This is the door side of a crane operator's cab, 150 a year. Positions are from the cab's rear edge, forwards, and from the top of its floor.

- The floor's edge is 1,415 mm long. The front wall leans out to (1600, 328), then back to (1322, 1403), where the roof starts. The rear wall is upright.
- Outside, a sliding door 720 mm wide and 1,350 high covers x = 510 to 1230 and z = 13 to 1363 when shut. It has no other seal than its overlap, so keep 25 mm or more all round. It opens by sliding back 560 mm. Its inner handle, an upright 12 mm bar at x = 1190, z = 628 to 788, and its latch knob, 28 mm across at x = 1150, z = 268, reach in through the doorway (places with the door shut).
- The door's rails run along the wall's foot and just below the roof, and carry the grab handles: 1.5 kN when a man climbs in.
- A load display hangs inside, ahead of the doorway, on two M6 screws, one 80 mm above the other, centred on z = 553.

The operator climbs in with boots and winter clothes. Rain and stone dust.

The wall is one flat sheet, so laser cutting gives the outline, the doorway and the screw holes in a single operation. It is 3 mm S235, welded to floor, front, rear and roof, then painted.

The doorway is made nearly as large as the door allows: 660 × 1,300 mm. The shut door then overlaps by 30 mm at each side and 25 mm at top and bottom. The open door still covers the rear 130 mm, so 530 mm are left to climb through. Its corners have a 50 mm radius, as square ones would start cracks when men pull on the handles.

At x = 1190 the door's inner handle would trap fingers: it stops 4 mm short of the doorway's front edge, where a hand that pulls the door shut needs at least 25 mm. The overlap lets that edge move by only 5 mm, so it stays at x = 1200, and the door's designer is asked to move the inner handle instead: 30 mm back, to x = 1160, which leaves 34 mm, and 170 mm down, to z = 458 to 618, so that its screws clear the door's pane. With the door open, the handle then stands 54 mm from the rear edge.

Only 38 mm of sheet remains below the opening and 65 mm above. The floor, the roof and the door rails welded along these strips have to stiffen them.

The display's two 6.6 mm holes are at x = 1390, z = 513 and 593, in the broad panel ahead of the doorway.

The model, in CadQuery:

```python
"""Cab left wall.

x runs forwards from the crane's slewing axis and z up from the ground.
The cab's rear edge is at x = -350 and the top of its floor at z = 1647.
"""

import cadquery as cq

SIDES = (-1, 1)  # below, above
FREE = {6: 6.6, 8: 9, 10: 11, 12: 13.5, 16: 17.5, 20: 22, 24: 26}  # clearance holes
DECK = 1490
SEAT_T = 45
FACING = 5.5
RING_LOW = DECK + SEAT_T - FACING
RING_H = 58
RING_STEP = 10
RING_PAD_T = 25 - FACING
BASE_T = 25
BASE_LOW = RING_LOW + RING_H + RING_STEP + RING_PAD_T
BASE = BASE_LOW + BASE_T
CAB_T = 3
CAB_BACK = -350
CAB_FLOOR_T = 5
CAB_FLOOR = BASE + CAB_FLOOR_T
CAB_FRONT = [(1065, CAB_FLOOR), (1250, 1975), (972, 3050)]
CAB_SIDE = [(CAB_BACK, CAB_FLOOR), *CAB_FRONT, (CAB_BACK, CAB_FRONT[2][1])]
WINDOW_R = 50
DOOR_X = 520
DOOR_W = 720
DOOR_LOW = 1660
DOOR_H = 1350
LIMITER_AT = (1040, 2200)


def pair(spot, half):
    return [(spot[0], spot[1] + s * half) for s in SIDES]


LIMITER_BOLTS = pair(LIMITER_AT, 40)

window = (
    cq.Workplane("XZ", origin=(DOOR_X, 0, DOOR_LOW + DOOR_H / 2))
    .box(DOOR_W - 60, DOOR_H - 50, 2 * CAB_T)
    .edges("|Y")
    .fillet(WINDOW_R)
)

result = (
    cq.Workplane("XZ")
    .workplane(offset=-CAB_T / 2)
    .polyline(CAB_SIDE)
    .close()
    .pushPoints(LIMITER_BOLTS)
    .circle(FREE[6] / 2)
    .extrude(CAB_T)
    .cut(window)
)
```
